Where two cuts of a puzzle cross, at 63.4°, one slider has to serve both. This is its outer half. The origin is the puzzle's middle, and z runs out through the crossing, in both cut planes.

When either cut turns, rails travel through along it, on both sides: 2.1 to 3.2 mm from the cut, up to radius 39.5, on floors at radius 37. Each rail has to be caught from behind. Keep 0.2 mm of running gap. The sliders next in line end 4.65 mm from the cuts and should bear on yours with almost no slack. Caps leave room out to radius 43.

The inner half meets yours at radius 34.3, where it is 1 mm thick. It must be attached from the middle's side and must not turn. Allow for 30 N outward from one piece. The yearly number is 300,000, and the moulder has no slides.

Two tracks run through one part, so its hooks can't be continuous. I cut a pair of channels along each cut, 1.3 to 3.4 mm from it, and keep what is left between them: eight posts round a central stem. The stem's flanks are 1.9 mm from the cuts and guide the rails' fronts. The posts begin at 3.4 mm and catch their backs. All posts reach down to radius 37.2 and overlap the rails by 2.3 mm.

The plate above them runs from radius 39.7 to 41.5. It is a rhombus with sides 4.6 mm from both cuts, so the next sliders bear on it with 0.05 mm of gap. Its corners are rounded, 0.5 mm on the sharp ones and 1.1 mm on the blunt ones, which still leaves room for their posts.

The stem is a rhombus too, so it keys the inner half. A 1.45 mm hole takes a 1.7 × 6 mm thread-forming screw, 5 mm of it in plastic. It is injection moulded in PC with a straight pull.

CAD program (FreeCAD, mm):

```python
"""Crossing head."""

from math import atan, cos, degrees, radians, sin, tan
import FreeCAD as App
import Part
from FreeCAD import Vector

NEXT_FACE = degrees(atan(2))
CROSSING = NEXT_FACE / 2  # half the angle between the two cuts
PLAY = 0.2
DRAFT = 0.5
ROOM = 62  # reaches past every piece
STEM_SIDE, POST_SIDE = 1.9, 1.3  # a slider's stem, and the posts that hook a crossing's sides
RAIL_FRONT = STEM_SIDE + PLAY
RAIL_BACK = RAIL_FRONT + 1.1
HOOK_FRONT = RAIL_BACK + PLAY
SLIDER_SIDE = HOOK_FRONT + 1.2
SHARP_ROUND, BLUNT_ROUND = 0.5, 1.8  # on acute and on obtuse corners
POST_ROUND = 1.1  # on a crossing's obtuse corners, which carry posts
FOOT_TOP = 34.8
FLOOR = 37
RAIL_TOP = 39.5
HEAD_TOP = 41.5
HOOK_TIP, HEAD_UNDER = FLOOR + PLAY, RAIL_TOP + PLAY
STEM_ROUND = 1
KEY_DEPTH = 0.5
STEM_ROOT, STEM_END = HEAD_UNDER + 0.5, FOOT_TOP - KEY_DEPTH
PILOT = 1.45


def ball(radius):
    """A sphere about the puzzle's middle, its seam turned away from the piece."""
    return Part.makeSphere(radius).rotated(Vector(0, 0, 0), Vector(0, 1, 0), 90)


def overlap(band_a, band_b, sharp, blunt, height):
    """Where two bands overlap, each given by its distances from one of the cuts."""
    (a0, a1), (b0, b1) = band_a, band_b
    across, along = 2 * sin(radians(CROSSING)), 2 * cos(radians(CROSSING))
    corners = [
        Vector((b - a) / across, (a + b) / along, height)
        for a, b in [(a0, b0), (a1, b0), (a1, b1), (a0, b1)]
    ]
    arcs = []
    for i, radius in enumerate([blunt, sharp, blunt, sharp]):
        corner = corners[i]
        back = (corners[i - 1] - corner).normalize()
        ahead = (corners[(i + 1) % 4] - corner).normalize()
        bisector = (back + ahead).normalize()
        half = back.getAngle(ahead) / 2
        reach = radius / tan(half)
        arcs.append(
            Part.Arc(
                corner + back * reach,
                corner + bisector * (radius / sin(half) - radius),
                corner + ahead * reach,
            )
        )
    edges = []
    for i, arc in enumerate(arcs):
        edges.append(arc.toShape())
        edges.append(Part.LineSegment(arc.EndPoint, arcs[(i + 1) % 4].StartPoint).toShape())
    return Part.Wire(edges)


def rhombus(side, sharp=SHARP_ROUND, blunt=BLUNT_ROUND):
    """Where two tracks overlap, out to a distance side from both cuts."""
    return (-side, side), (-side, side), sharp, blunt


def prism(outline, start, end):
    """An outline extruded from one height to another, narrowing as it goes."""
    (a0, a1), (b0, b1), sharp, blunt = outline
    inset = abs(end - start) * tan(radians(DRAFT))
    wide = overlap((a0, a1), (b0, b1), sharp, blunt, start)
    narrow = overlap(
        (a0 + inset, a1 - inset),
        (b0 + inset, b1 - inset),
        sharp - inset,
        blunt - inset,
        end,
    )
    return Part.makeLoft([wide, narrow], True, True)


def crossing_plate(under, top):
    plate = prism(rhombus(SLIDER_SIDE, blunt=POST_ROUND), top, under - 3)
    return plate.common(ball(top)).cut(ball(under))


def crossing_stem():
    return prism(rhombus(STEM_SIDE, STEM_ROUND, BLUNT_ROUND), STEM_ROOT, STEM_END)


def head(plate, hooks, stem):
    """A slider's outer half: hooks reach down behind the rails, and a stem between them takes the screw."""
    channel = ball(HEAD_UNDER)
    for hook in hooks:
        channel = channel.cut(prism(hook, HEAD_UNDER, FOOT_TOP))
    pilot = Part.makeCylinder(PILOT / 2, ROOM)
    return plate.cut(channel).fuse(stem).cut(pilot).removeSplitter()


# eight posts, left between the channels of two tracks
middle = (-POST_SIDE, POST_SIDE)
outer = SLIDER_SIDE + 1 + SHARP_ROUND
bands = [(-outer, -HOOK_FRONT), middle, (HOOK_FRONT, outer)]
hooks = [
    (a, b, SHARP_ROUND, SHARP_ROUND)
    for a in bands
    for b in bands
    if (a, b) != (middle, middle)
]

result = head(crossing_plate(HOOK_TIP, HEAD_TOP), hooks, crossing_stem())
Part.show(result)
```
